In each leg of a walking toy, a small eccentric lowers a spring-like pusher to the floor once per turn. This part links the two.

- Eccentric: a nylon disc 10 mm across and 3.5 mm thick, its centre 1.2 mm off the shaft, turning at 80 rpm. A crank pin of 3.6 mm stands on its outer face, 2.8 mm from the disc's centre.
- Pusher: an ABS finger 4 mm across, parallel to the shaft, 23.5 mm from the disc's centre at mid stroke.
- Room along the shaft: 4 mm, between the gearbox wall and a swinging lever, which also keep the part in place.
- Hip axle: steel, 5 mm across, parallel to the shaft and 31 mm below it. At the bottom of the stroke the finger's centre is 6.3 mm from the axle's.
- The part goes on after the crank is fitted.
- Thrust: about 5 N, as the pusher yields before more builds up.
- Lost motion counts: the whole stroke is only 2.4 mm, and at its lowest the unloaded pusher reaches just 1.1 mm below the foot's rollers.
- 400,000 a year.

A split ring would need a screw or a snap. It isn't necessary: the crank pin lies within the disc's outline, 2.8 + 1.8 = 4.6 mm from its centre against 5 mm. A closed ring therefore slips over the pin and on to the disc, and the wall and lever on either side keep it there.

Ring and eye are bored 0.15 mm larger than the disc and the finger. That is the least I trust a moulding to hold and still turn freely. Together they lose 0.3 mm, an eighth of the 2.4 mm stroke. Of the pusher's 1.1 mm below the rollers that leaves at least 0.8 mm to press on the floor with.

With 5 N the stresses are trivial: the 4 × 3.3 mm bar sees 0.4 MPa. So wear and moulding set the sizes, with walls of 1.6 mm round the disc and 1.3 mm or so round the finger. The eye has no room to grow: at its lowest it passes 0.4 mm from the hip axle. Acetal slides well on both nylon and ABS. The part is flat, 3.3 mm thick in its 4 mm of room. Each bore has a lead-in at both faces, so it can go on either way round.

The part in build123d (millimetres):

```python
"""Connecting rod. Its ring runs on the crank's eccentric disc, shut in by the swinging lever; its eye takes the pusher's finger.

The origin is on the disc's axis, with the eye toward -y; z runs outward along the shaft from the gearbox's middle, whose wall is at 18.
CRANK and FINGER_AT count from the hip axle."""

import math
from build123d import *

CRANK = (0, 31)
DRAFT = 0.7
PIN_PLAY = 0.15
FINGER_AT = 7.5
FINGER_D = 4
ROD_Z = (18.4, 21.7)  # the part's two faces, along the shaft
CRANK_D = 10


def box(x0, x1, y0, y1):
    return [(x0, y0), (x1, y0), (x1, y1), (x0, y1)]


def anticlockwise(points):
    area = sum(a[0] * b[1] - a[1] * b[0] for a, b in zip(points, points[1:] + points[:1]))
    return points if area > 0 else points[:1] + points[:0:-1]


def slab(points, z0, z1, draft=DRAFT, radius=0):
    """A polygon at z0, drawn to z1 and narrowing by the draft."""
    points = anticlockwise(points)
    wire = Wire.make_polygon([(x, y, z0) for x, y in (points if z1 > z0 else points[::-1])])
    face = Face(wire.fillet_2d(radius, wire.vertices()) if radius else wire)
    return Solid.extrude_taper(face, (0, 0, z1 - z0), draft) if draft else Solid.extrude(face, (0, 0, z1 - z0))


def peg(at, d, z0, z1, draft=DRAFT):
    """A round of diameter d at z0, narrowing toward z1."""
    length, plane = abs(z1 - z0), Plane((*at, z0), x_dir=(1, 0, 0), z_dir=(0, 0, z1 - z0))
    return Solid.make_cone(d / 2, d / 2 - length * math.tan(math.radians(draft)), length, plane) if draft else Solid.make_cylinder(d / 2, length, plane)


def turned(profile, at=(0, 0)):
    """A body of revolution about z from (radius, z) corners; a list is a curve through its points, or a spherical cap to its one point."""
    edges, here = [], profile[0]
    for step in profile[1:] + profile[:1]:
        points = [(r, 0, z) for r, z in [here, *(step if isinstance(step, list) else [step])]]
        if len(points) == 3:
            edges.append(Edge.make_spline(points))
        elif isinstance(step, list):
            (_, _, pole), (r, _, z) = sorted(points)
            chord = math.hypot(r, pole - z)
            edges.append(Edge.make_bezier(points[0], (chord ** 2 / (2 * r), 0, pole), points[1], weights=[1, r / chord, 1]))
        else:
            edges.append(Edge.make_line(*points))
        here = points[-1][::2]
    return Solid.revolve(Face(Wire(edges)), 360, Axis.Z).translate(Vector(at))


def bore(at, d, z0, z1, lead=0.3, draft=0):
    """A hole from its mouth at z0, with a lead-in."""
    way, end = math.copysign(lead, z1 - z0), d / 2 - abs(z1 - z0) * math.tan(math.radians(draft))
    return turned([(0, z0), (d / 2 + lead, z0), (d / 2, z0 + way), (end, z1), (0, z1)], at)


(z0, z1), eye = ROD_Z, (0, FINGER_AT - CRANK[1])
with BuildPart() as rod:
    add([peg((0, 0), CRANK_D + 3.4, z0, z1), peg(eye, FINGER_D + 2.8, z0, z1), slab(box(-2, 2, eye[1], 0), z0, z1)])
    add([bore(at, d + PIN_PLAY, end, (z0 + z1) / 2) for at, d in (((0, 0), CRANK_D), (eye, FINGER_D)) for end in ROD_Z], mode=Mode.SUBTRACT)

result = rod.part
```
